- Floor plate of a parcel robot, 25 kg laden; 2,000 a year. Dusty halls.
- Datum: midway between the drive wheels, x forward, y left, mm. Underside 10 above the deck.
- Skirt around it, inside 494 x 414, bowed ends R267, corners R112.
- Wheel housings: 92 clear along x, from y ±180 outward.
- Castor cups, 104 across, at x 187 and -172; the front one sways 1.8 along y.
- Tag aerial 64 x 44 at the datum: no metal within 10.
- M5 screws from below: (±37, ±174), (-85, -180/-70), (85, -185/-165). Dowels: (±26, ±174), (-85, -165/-85), (85, -175), (175, 81), (199, 63).
- M5 from above: batteries (±57/±113, 39/175); posts (±150, ±180), (±208, ±100); castors (-195.5/-167.5, ±69), (179/195, 72), (187, -74); guard (-138, -155/-98).
- Boards, switchgear, charging port, clips: 26 M3 and 14 M4, light.
- Earthing brush: M4 from below at (-180, -125). Static drains to it through this plate.

Everything stands on this plate, so I want it flat, light and cheap to drill. I laser-cut it from 4 mm 6061 aluminium, then drill, tap and ream it in a jig, and anodise it. The film insulates, and at 0.01 mm thick it narrows a hole by 0.01 mm. So the nine dowel holes and the earthing brush's thread are plugged first, and a 14 mm round under the brush is masked, to stay bare.

The section that counts is at the axle, between the wheel rooms and less the aerial's opening: 360 - 64 = 296 mm. Half of 25 kg hung 120 mm ahead of the axle gives 14.7 N·m, and 296 × 4² / 6 = 789 mm³ makes that 19 MPa.

Four millimetres hold M3 and M4 threads for the light items. The M5 screws from above get clinch nuts in 6.4 mm holes. Dowel holes are 3.98 mm, for a press fit.

The rear castor's opening is 106 mm round. The front one is stretched to 109 mm along y for the sway. Ahead of it only a 6.4 mm strip remains, which I don't count on for strength.

The model, in CadQuery:

```python
"""Chassis. Its underside lies on z = 0, which is 10 above the deck that the robot runs on."""

import math
import cadquery as cq

LENGTH, WIDTH, END_R, CORNER_R = 500, 420, 270, 115  # in plan, at the skirt's lower edge
SKIRT_Z = 10
WALL = 3
ARCH_R = 46
HINGE_Y = -175
POSTS = [(sx * x, sy * y) for x, y in ((150, 180), (208, 100)) for sx in (1, -1) for sy in (1, -1)]
CLEAR = {3: 3.4, 3.5: 3.9, 4: 4.5, 5: 5.5, 6: 6.6}  # clearance holes, ISO 273 medium
CLINCH = {4: (5.4, 7.9, 2), 5: (6.4, 8.7, 2), 6: (8.7, 11, 4)}  # clinch nuts: shank, body, height
CHASSIS_T, CHASSIS_PLAY = 4, 0.6
DECK = SKIRT_Z + CHASSIS_T  # top of the chassis, measured from the deck that the robot runs on
THIN = 2
PLATE = 10
DOWEL_D = 4
DOWEL_FIT = 0.02
FRONT_X, REAR_X = 187, -172
CASTOR_H = 70
CUP_D = 101
CUP_WALL = 1.5
CASTOR_ROOM, CUP_SWAY = CUP_D + 2 * CUP_WALL + 2, 3  # the front cup sways with its arm, so its opening is a short slot
BRIDGE_L = 66
BRIDGE_FIX = (28, 138)
BRIDGE_CUT = (14, 42)  # ahead of this corner the legs are cut away, for the battery
BRUSH_AT = (-180, -125)
GEARBOX_W, BRACKET_FEET, BRACKET_DOWELS = 169, (-37, 37), (-26, 26)
TYRE_W = 182
PIVOT_Y = 72
GUIDE_Y = -74
EAR_FIX = 16
EAR_DOWELS = [(9, 12), (-9, -12)]
STAND_X = 80
STAND_FEET = (-10, 10)
FRAME_FEET = (-180, -70)
FRAME_DOWELS = (-165, -85)
GUARD_X = -126
GUARD_FIX_X = 12
GUARD_FIX_Y = (-155, -98)
BATTERY_AT = (85, 107)
BATTERY_FIX = (56, 136)
PORT_FIX = (-232, 40)
CONTACTOR = cq.Location((-86, 0, DECK))
RELAY = cq.Location((-55, -134, DECK))
CONTACTOR_FEET = [(26, 0), (-26, 0)]
RELAY_FEET = [(0, 26), (0, -26)]
RESISTOR = cq.Location((-62, -62, DECK))
RESISTOR_FEET = [(10.7, 19.8), (-10.7, -19.8)]
BOARD_HOLES = (72, 56)
LONG_BOARD_HOLES = (94, 56)
CONTROL_BOARD_HOLES = (104, 56)
READER_HOLES = (94, 58)
READER_OPENING = (84, 64)
WINDOW_T = 1
READER_SPACER = 3
STANDOFFS = {"Standoff": 10, "Power standoff": 40, "Control standoff": 80}
BOARDS = {
    "left": cq.Location((93, -8, DECK + STANDOFFS["Standoff"])),
    "right": cq.Location((59, -114, DECK + STANDOFFS["Standoff"]), (0, 0, -90)),
    "tilt": cq.Location((145, -123, DECK + STANDOFFS["Standoff"]), (0, 0, 180)),
    "power": cq.Location((0, -7, DECK + STANDOFFS["Power standoff"]), (0, 0, -90)),
    "control": cq.Location((FRONT_X, 0, DECK + STANDOFFS["Control standoff"]), (0, 0, -90)),
    "reader": cq.Location((0, 0, DECK + WINDOW_T + READER_SPACER)),
}
BRIDGE_TOP = CASTOR_H + THIN
CLIPS = {  # foot of the post, its length, the clip's heading, and its bore, which the bundle fills
    "minus": ((-165, -38, BRIDGE_TOP), 20, 180, 13), "plus": ((-180, 38, BRIDGE_TOP), 20, 90, 8), "pack": ((60, -46, DECK), 100, 180, 8),
    "left motor": ((-13, 54, DECK), 80, 90, 10), "tilt motor": ((98, -134, DECK), 80, 180, 10), "tilt supply": ((104, -80, DECK), 80, 140, 6),
    "sensors": ((39, -48, DECK), 100, 0, 6), "sensor plug": ((130, -48, DECK), 100, 0, 6), "stop": ((-40, -98, DECK), 20, 90, 6), "links": ((132, 32, DECK), 100, 0, 8),
}
SIDES = (1, -1)  # left, right


def grid(dx, dy, x=0, y=0):
    return [(x + a * dx / 2, y + b * dy / 2) for a in (1, -1) for b in (1, -1)]


def corner_centre(length, width, end_r, corner_r):
    y = width / 2 - corner_r
    return length / 2 - end_r + math.sqrt((end_r - corner_r) ** 2 - y**2), y


def plan(length=LENGTH, width=WIDTH, end_r=END_R, corner_r=CORNER_R, inset=0.0):
    """Straight flanks, bowed ends and round corners."""
    cx, cy = corner_centre(length, width, end_r, corner_r)
    r, share = corner_r - inset, (end_r - inset) / (end_r - corner_r)
    ex = length / 2 - end_r
    tx, ty = ex + (cx - ex) * share, cy * share
    return (
        cq.Workplane("XY")
        .moveTo(-cx, -(cy + r))
        .lineTo(cx, -(cy + r))
        .tangentArcPoint((tx, -ty), relative=False)
        .tangentArcPoint((tx, ty), relative=False)
        .tangentArcPoint((cx, cy + r), relative=False)
        .lineTo(-cx, cy + r)
        .tangentArcPoint((-tx, ty), relative=False)
        .tangentArcPoint((-tx, -ty), relative=False)
        .tangentArcPoint((-cx, -(cy + r)), relative=False)
        .close()
    )


def spots(place, points):
    return [(place * cq.Location((x, y, 0))).toTuple()[0][:2] for x, y in points]


BRIDGE_SPOTS = grid(*BRIDGE_FIX, REAR_X + (BRIDGE_CUT[0] - BRIDGE_L / 2) / 2)
PIVOT_BRACKET = cq.Location((FRONT_X, PIVOT_Y, DECK), (0, 0, 90))
PIVOT_SPOTS = spots(PIVOT_BRACKET, [(0, s * EAR_FIX / 2) for s in SIDES])
PORT_SPOTS = [(PORT_FIX[0], s * PORT_FIX[1]) for s in SIDES]
GUARD_SPOTS = [(GUARD_X - GUARD_FIX_X, y) for y in GUARD_FIX_Y]
GUIDE_SPOTS = [(FRONT_X, GUIDE_Y)]
BATTERY_SPOTS = [p for s in SIDES for p in grid(*BATTERY_FIX, s * BATTERY_AT[0], BATTERY_AT[1])]
CLINCH_SPOTS = BRIDGE_SPOTS + PIVOT_SPOTS + GUARD_SPOTS + BATTERY_SPOTS + POSTS + GUIDE_SPOTS


def under_uprights(frame, stand, bracket):
    """Places along the feet of the tilt frame, the hinge stand and both drive brackets."""
    x, w = STAND_X + PLATE / 2, GEARBOX_W + PLATE / 2
    return [*[(-x, y) for y in frame], *[(x, HINGE_Y + y) for y in stand], *[(along, s * w) for s in SIDES for along in bracket]]


STAND_SPOTS = under_uprights(FRAME_FEET, STAND_FEET, BRACKET_FEET)
DOWEL_SPOTS = under_uprights(FRAME_DOWELS, [0], BRACKET_DOWELS) + spots(PIVOT_BRACKET, EAR_DOWELS)
CLIP_SPOTS = [(x, y) for (x, y, z), *_ in CLIPS.values() if z == DECK]
CONTACTOR_SPOTS = spots(CONTACTOR, CONTACTOR_FEET) + spots(RELAY, RELAY_FEET)
RESISTOR_SPOTS = spots(RESISTOR, RESISTOR_FEET)
STANDOFF_SPOTS = {"Standoff": [p for name in ("left", "right", "tilt") for p in spots(BOARDS[name], grid(*BOARD_HOLES))],
                  "Power standoff": spots(BOARDS["power"], grid(*LONG_BOARD_HOLES)), "Control standoff": spots(BOARDS["control"], grid(*CONTROL_BOARD_HOLES))}
CHASSIS_TAPS = {3: sum(STANDOFF_SPOTS.values(), grid(*READER_HOLES) + RESISTOR_SPOTS), 4: CONTACTOR_SPOTS + PORT_SPOTS + CLIP_SPOTS + [BRUSH_AT]}

UPWARD = (True, True, False)

wheel_room = (  # room for each wheel
    cq.Workplane("XY")
    .pushPoints([(0, s * (TYRE_W + 48)) for s in SIDES])
    .box(2 * ARCH_R, 100, CHASSIS_T, centered=UPWARD)
    .edges("|Z")
    .fillet(5)
)
front_cup = cq.Workplane("XY").center(FRONT_X, 0).slot2D(CUP_SWAY + CASTOR_ROOM, CASTOR_ROOM, 90).extrude(CHASSIS_T)
rear_cup = cq.Workplane("XY").center(REAR_X, 0).circle(CASTOR_ROOM / 2).extrude(CHASSIS_T)
reader_opening = cq.Workplane("XY").box(*READER_OPENING, CHASSIS_T, centered=UPWARD).edges("|Z").fillet(4)

chassis = (
    plan(inset=WALL + CHASSIS_PLAY)
    .extrude(CHASSIS_T)
    .cut(wheel_room)
    .cut(front_cup)
    .cut(rear_cup)
    .cut(reader_opening)
)
for d, points in (
    (CLEAR[5], STAND_SPOTS),
    *CHASSIS_TAPS.items(),
    (CLINCH[5][0], CLINCH_SPOTS),
    (DOWEL_D - DOWEL_FIT, DOWEL_SPOTS),
):
    chassis = chassis.cut(cq.Workplane("XY").pushPoints(points).circle(d / 2).extrude(CHASSIS_T))

result = chassis
```
